Every tool on this 8 kg robot bolts to one standard face. The part that offers it sits on the output of the last reducer.

Datum: the tool face and its axis.

- Tool side, ISO 9409-1-50-4-M6: 63 mm outside, 31.5 mm bore, four M6 on a 50 mm circle at 45°, and a 6 mm pin hole on that circle at 90°.
- Reducer output, 9 mm behind the face: 50 mm across, with a 31.46 mm register 2 mm high and eight M4 threads on a 41 mm circle, the first at 22.5°.
- Nothing may stand above the tool face.
- A 4 mm gauge blade must find the rim at −60°.
- Torque about the axis: 34 N m peak.
- Tools are changed often.
- 400 flanges are made a year.

Both faces are given, so the work lies in fitting two screw circles into 9 mm. The eight M4 holes fall between the M6 threads, with about 3 mm of metal from counterbore to thread. Counterbores 4.5 mm deep sink the heads 0.5 mm below the face and leave 4.5 mm under them. Toward the bore only 1 mm of wall remains, the thinnest place.

Friction carries the torque: 8 × 4 kN × 0.12 × 20.5 mm = 79 N m, against 34.

The M6 threads run through the full 9 mm. They are used at every tool change, so the flange is 42CrMo4 and not aluminium. One bore of 31.5 mm centres it on the reducer behind and the tool in front.

The ring is turned, then drilled, tapped and reamed from its face. A notch 3 mm deep across the rim takes the blade.

The part in FreeCAD (millimetres):

```python
"""Tool flange."""

import math
import FreeCAD as App
import Part
from FreeCAD import Vector

CLEAR = {3: 3.4, 4: 4.5, 5: 5.5, 6: 6.6, 8: 9, 10: 11, 12: 13.5, 20: 22}


def polar(r, degrees):
    return r * math.cos(math.radians(degrees)), r * math.sin(math.radians(degrees))


def round_of(count, r):
    return [polar(r, 360 * (k + 0.5) / count) for k in range(count)]


HAND = 100
NOTCH_W = 4
NOTCH_DEPTH = 3
NOTCH_LENGTH = 9
GEAR_6_FLANGE, GEAR_6_PROUD = 6, 2
GEAR_6_OUTPUT_RING = (8, 20.5)
NECK_END = 83
HEAD_LUG = -60
FLANGE_D, FLANGE_BORE, FLANGE_PCD = 63, 31.5, 50
FLANGE_T = HAND - NECK_END - GEAR_6_FLANGE - GEAR_6_PROUD


def turned(profile):
    """Revolves (radius, height) points about the Z axis."""
    points = [Vector(r, 0, z) for r, z in profile]
    face = Part.Face(Part.makePolygon(points + points[:1]))
    return face.revolve(Vector(0, 0, 0), Vector(0, 0, 1), 360)


def drill(at, d, depth):
    return [Part.makeCylinder(d / 2, depth, Vector(x, y, -depth)) for x, y in at]


def notch(r, degrees):
    cutter = Part.makeBox(12, NOTCH_W, NOTCH_LENGTH, Vector(r - NOTCH_DEPTH, -NOTCH_W / 2, -NOTCH_LENGTH))
    upright = [e for e in cutter.Edges if e.BoundBox.ZLength > NOTCH_LENGTH / 2]
    cutter = cutter.makeFillet(1.6, upright)
    return cutter.rotated(Vector(0, 0, 0), Vector(0, 0, 1), degrees)


FLANGE_OUTSIDE = [(FLANGE_D / 2, -FLANGE_T), (FLANGE_D / 2, -0.5), (FLANGE_D / 2 - 0.5, 0)]
FLANGE_INSIDE = [(FLANGE_BORE / 2 + 0.3, 0), (FLANGE_BORE / 2, -0.3), (FLANGE_BORE / 2, -FLANGE_T)]

FLANGE_TAPS = drill(round_of(4, FLANGE_PCD / 2), 6, FLANGE_T + 2)
FLANGE_PIN = drill([(0, FLANGE_PCD / 2)], 6, FLANGE_T)
FLANGE_BOLTS = drill(round_of(*GEAR_6_OUTPUT_RING), CLEAR[4], FLANGE_T)
FLANGE_SINKS = drill(round_of(*GEAR_6_OUTPUT_RING), 7.5, 4.5)

flange = turned(FLANGE_OUTSIDE + FLANGE_INSIDE)
flange = flange.cut(notch(FLANGE_D / 2, HEAD_LUG))
flange = flange.cut(FLANGE_TAPS + FLANGE_PIN + FLANGE_BOLTS)
flange = flange.cut(FLANGE_SINKS)

result = flange.removeSplitter()
Part.show(result)
```
